Two nested filter baskets lift out of a pool robot as one canister. We need its top: it closes the baskets, carries the grip and comes off by hand for emptying.

Datum: the outer basket's rim, on the pump's axis; y rearward.

- Rim: 220 mm wide, from y = -153 to 6, cut away round the pump at 56 mm radius. The inner basket's flange adds 2 mm on top.
- An inlet chimney, 168 mm wide, joins in front and reaches y = -194. Its top edge slopes down forward at 1 in 2, from 2 mm below the rim to 23 mm below it.
- Catch noses, 14 mm long, on both sides at y = -114, with tips 1.6 mm outside the rim's width and undersides 15 mm below the rim.
- Grip: two 3.5 mm screws at (±62, -173), seats 1.5 mm below the rim. Its underside is 19 mm above the rim; fingers need 28 mm.
- A clear viewing pane of PC, 2 mm thick and 198 x 139 mm, centred at y = -73.5 and cut away round the pump at 65 mm radius, will be welded in by ultrasound.

Behind the grip, the robot's lid leaves 18 mm above the rim, rising to 25 mm at the rear. In between, two of its ribs, at x = ±97 and y = -41 to -29, come down to 20.6 mm above the rim to hold the canister down. A clogged canister full of water pulls with 50 N. Air must escape when it sinks.

Lifting puts 50 N through the grip. This sits 59 mm ahead of the two catches, so the top pries on the rim's rear edge, 120 mm behind them, and together they hold 50 x 179 / 120 = 75 N. Beside its window each tongue keeps 9 mm of width, which carries its half at about 2 MPa. The catches must also flex at every emptying. PC is tough enough for both, and the pane can be welded to it. It is injection moulded with a 2.3 mm wall.

A skirt reaches 5 mm below the rim and follows it round the pump's cut-out. Above it a raised hood slopes up toward the rear, as the lid does. Two 2 mm holes at its highest edge let the air out. The pane sits in a recess with 0.15 mm of play, on a ledge about 3 mm wide. A flat ledge would spread the ultrasound over its whole width and hardly melt, so a ridge runs along its middle, 0.5 mm high with a 60 degree tip. It melts first, and the pane settles onto the ledge.

Over the chimney the top falls away at 1 in 2. Under the grip this gives the 28 mm for fingers. Two pads rise from the slope to the grip's seats, with a screw boss under each.

The catches are tongues 24 mm wide and 2.2 mm thick, with windows that snap over the noses. Small ribs give the thumb a hold. Main inside corners are rounded by 1 mm. In the catches, PC that flexes could crack from a sharp corner, so the windows' corners and the tongues' roots are rounded by 0.5 mm; the noses clear them by 0.15 mm. On its inner face, which flexing stretches, each tongue runs into the skirt on a shallow ramp. Two kinds of corner stay sharp: outside, where the skirt stands 0.2 mm proud of the tongue and flexing only presses, and at the thumb ribs, below the window, where the tongue hardly bends.

The model, in build123d:

```python
"""Canister top. The brief's datum, the outer basket's rim on the pump's axis, lies at (0, 81, 232) here."""

import math
from build123d import *

FAR = 300  # reach of trimming bodies
DRAFT = 1
PILOT, BOSS = 0.8, 2.15  # hole and boss of a thread-forming screw, in screw diameters
UP, DOWN = (0, 0, 1), (0, 0, -1)
CUT, KEEP = Mode.SUBTRACT, Mode.INTERSECT
PUMP_Y = 81
BASKET_FLOOR = 35
BASKET_RIM = 232
BASKET_HALF = (100, 110)
BASKET_FRONT = -70
BASKET_REAR = 87
BASKET_WALL = 2
NEST = 6.5
SCALLOP_R = 56
CHIMNEY_HALF = 84
CHIMNEY_FRONT = -113
TOP_WALL, TOP_SKIRT, TOP_Z, TOP_RISE = 2.3, 227, 249, 0.04
TOP_FILLET = 1
CATCH_FILLET = 0.5  # corners of the catches' windows and roots, which flex
PANE_RIDGE = 0.5  # height of the ridge that melts when the pane is welded
CATCH_Y = -33
CATCH_Z = 217
SNOUT_Y, SNOUT_Z, SNOUT_SLOPE, SNOUT_SKIRT = -75, 231, 0.5, 8  # the top falls away over the chimney, which leaves 28 mm for the fingers under the grip
GRIP_Y = -92
GRIP_X = 62
GRIP_SEAT = 230.5
TOP_VENTS = [(x, 79.8) for x in (-85, 85)]  # air holes at the hood's highest edge


def block(x0, x1, y0, y1, z0, z1):
    (x0, x1), (y0, y1), (z0, z1) = sorted((x0, x1)), sorted((y0, y1)), sorted((z0, z1))
    return Solid.make_box(x1 - x0, y1 - y0, z1 - z0, Plane((x0, y0, z0)))


def lean(height, draft=DRAFT):
    return abs(height) * math.tan(math.radians(draft))


def peg(at, d, length, way=UP, draft=DRAFT):
    """A boss, pin or hole of diameter d at its foot, which narrows along its way."""
    plane = Plane(at, z_dir=way)
    return Solid.make_cone(d / 2, d / 2 - lean(length, draft), length, plane) if draft else Solid.make_cylinder(d / 2, length, plane)


def pad(x0, x1, y0, y1, z0, z1, r=0, draft=DRAFT, plane=Plane.XY):
    """A rib, pad or pocket with that outline at z0, which narrows toward z1."""
    with BuildPart() as body:
        with BuildSketch(plane.offset(z0)):
            with Locations(((x0 + x1) / 2, (y0 + y1) / 2)):
                RectangleRounded(abs(x1 - x0), abs(y1 - y0), r) if r else Rectangle(abs(x1 - x0), abs(y1 - y0))
        if draft:
            less = 2 * lean(z1 - z0, draft)
            with BuildSketch(plane.offset(z1)):
                with Locations(((x0 + x1) / 2, (y0 + y1) / 2)):
                    RectangleRounded(abs(x1 - x0) - less, abs(y1 - y0) - less, max(r - less / 2, 0.3)) if r else Rectangle(abs(x1 - x0) - less, abs(y1 - y0) - less)
            loft(ruled=True)
        else:
            extrude(amount=z1 - z0)
    return body.part


def slab(points, start, end, plane=Plane.YZ, r=0, taper=0):
    """An outline, drawn out from start to end along the plane's normal."""
    with BuildPart() as body:
        with BuildSketch(plane.offset(start)) as outline:
            with BuildLine():
                Polyline(*points, close=True)
            make_face()
            if r:
                fillet(outline.vertices(), r)
        extrude(amount=abs(end - start), dir=plane.z_dir * (1 if end > start else -1), taper=taper)
    return body.part


def turned(points, at=(0, 0, 0)):
    """A body of revolution from (radius, height) points."""
    with BuildPart() as body:
        with BuildSketch(Plane.XZ):
            with BuildLine():
                Polyline(*points, close=True)
            make_face()
        revolve(axis=Axis.Z)
    return body.part.moved(Location(at))


def pilot(at, d, deep, way=DOWN):
    return peg(at, PILOT * d, deep, way, 0.55)


def through(at, d, long, way=UP):
    return peg(at, d, long, way, draft=0)


def inside_corners(part, least=50):
    """The edges at which two faces close a hollow corner, turning by so many degrees or more."""
    first, corners = {}, ShapeList()
    for face in part.faces():
        for edge in face.edges():
            normal = face.normal_at(edge @ 0.5)
            if edge in first and first[edge].get_angle(normal) > least and first[edge].cross(normal).dot(edge % 0.5) > 0:
                corners.append(edge)
            first[edge] = normal
    return corners


def basket_front(z, depth=0):
    return BASKET_FRONT - lean(z - BASKET_FLOOR, 0.6) + depth - (NEST - BASKET_WALL - 0.4) * (depth >= NEST)


def over_snout(lower):
    """All that lies above the slope of the canister's snout, so far below its outside."""
    z = SNOUT_Z - lower * math.hypot(1, SNOUT_SLOPE)
    return slab([(SNOUT_Y - 60, z - 60 * SNOUT_SLOPE), (SNOUT_Y + 30, z + 30 * SNOUT_SLOPE), (SNOUT_Y + 30, FAR), (SNOUT_Y - 60, FAR)], -FAR, FAR)


def top_plane(lower=0):
    return Plane((0, 0, TOP_Z - lower), x_dir=(1, 0, 0), z_dir=(0, -TOP_RISE, 1))


def top_body(depth):
    """Skirt, sloping snout with the grip's seats, and raised hood of the canister's top."""
    more, deck, foot = TOP_WALL + 0.5 - depth, BASKET_RIM + BASKET_WALL + TOP_WALL - depth, TOP_SKIRT - depth
    half, front = BASKET_HALF[1] + more, basket_front(BASKET_RIM) - more
    with BuildPart() as snout:
        add(pad(-CHIMNEY_HALF - more, CHIMNEY_HALF + more, CHIMNEY_FRONT - more, -50, 195, 240, 6 + more, 0.6))
        add(over_snout(depth), mode=CUT)
        add([pad(s * (GRIP_X - 9.5 + depth), s * (GRIP_X + 9.5 - depth), GRIP_Y - 9.5 + depth, -55, 205, GRIP_SEAT - depth, 7 - depth) for s in (1, -1)])
        add(over_snout(SNOUT_SKIRT + depth), mode=KEEP)
        add(block(-FAR, FAR, front + 1.2, FAR, 0, FAR), mode=CUT)
    with BuildPart() as top:
        add(pad(4 - half, half - 4, front + 4, BASKET_REAR + more - 4, 230, 260, 9 - depth, 3))
        split(bisect_by=top_plane(depth), keep=Keep.BOTTOM)
        add([pad(-half, half, front, BASKET_REAR + more + 0.2, foot, deck, 7 + more, 0.6), snout.part])
        add(turned([(0, 215), (SCALLOP_R - more - 0.2, 215), (SCALLOP_R - more, deck), (SCALLOP_R - more + 3.5, deck), (SCALLOP_R - more + 4.5, 265), (0, 265)], (0, PUMP_Y, 0)), mode=CUT)
    return top.part


def pane(grown, z0, z1):
    with BuildPart() as body:
        with BuildSketch(Plane.XY.offset(z0)) as outline:
            with Locations((0, 7.5)):
                Rectangle(2 * (99 + grown), 139 + 2 * grown)
            with Locations((0, PUMP_Y)):
                Circle(SCALLOP_R + 9 - grown, mode=CUT)
            fillet(outline.vertices(), 6 + grown)
        extrude(amount=z1 - z0)
    return body.part


def pane_ridge():
    """It runs along the middle of the pane's ledge, with a 60 degree tip; its foot is sunk in the ledge."""
    line, sunk = pane(-1.5, -2, -1).faces().sort_by(Axis.Z)[-1].outer_wire(), 0.3
    half = lean(PANE_RIDGE + sunk, 30)
    with BuildPart() as ridge:
        with BuildSketch(Plane(line @ 0, x_dir=UP, z_dir=line % 0)):
            Polygon((PANE_RIDGE, 0), (-sunk, half), (-sunk, -half), align=None)
        sweep(path=line)
    return ridge.part


def tongue(s, side):
    """A catch's tongue. Its root is rounded into the skirt's edge, and runs into the skirt's inside on a ramp."""
    low, high = CATCH_Z - 7, TOP_SKIRT + 3
    less = lean(TOP_SKIRT - low, 0.55)
    half = [(12 - less, low), (12, TOP_SKIRT), (14, TOP_SKIRT), (14, high)]
    front = [(CATCH_Y + y, z) for y, z in half] + [(CATCH_Y - y, z) for y, z in half[::-1]]
    thick = [(side + less, low), (side + 2.2 - less, low), (side + 2.2, TOP_SKIRT), (side + 1.8, high), (side + 0.4, high), (side, TOP_SKIRT)]
    return slab(front, s * (side - 1), s * (side + 4), r=CATCH_FILLET) & slab([(s * x, z) for x, z in thick], -CATCH_Y - 15, -CATCH_Y + 15, Plane.XZ)


side = BASKET_HALF[1] + 0.4
with BuildPart() as top:
    add(top_body(0))
    add(top_body(TOP_WALL), mode=CUT)
    fillet(inside_corners(top.part), TOP_FILLET)
    with Locations(top_plane()):
        add([pane(0.15, -1, 1), pane(-3, -3, 0)], mode=CUT)
        add(pane_ridge())
    for s in (1, -1):  # ribbed catches
        add(tongue(s, side))
        add([block(s * (side + 1), s * (side + 2.9), CATCH_Y + y - 0.7, CATCH_Y + y + 0.7, CATCH_Z - 6, CATCH_Z - 1.5) for y in range(-9, 10, 3)])
        window = [(CATCH_Y - 7.5, CATCH_Z - 0.15), (CATCH_Y + 7.5, CATCH_Z - 0.15), (CATCH_Y + 7.5, CATCH_Z + 6), (CATCH_Y - 7.5, CATCH_Z + 6)]
        add(slab(window, s * (side - 1), s * (side + 4), r=CATCH_FILLET), mode=CUT)
        add(peg((s * GRIP_X, GRIP_Y, GRIP_SEAT - 1), BOSS * 3.5, 12, DOWN))
        add(pilot((s * GRIP_X, GRIP_Y, GRIP_SEAT), 3.5, 11.3), mode=CUT)
    add([through((x, y, TOP_Z - 3), 2, 10) for x, y in TOP_VENTS], mode=CUT)

result = top.part
```
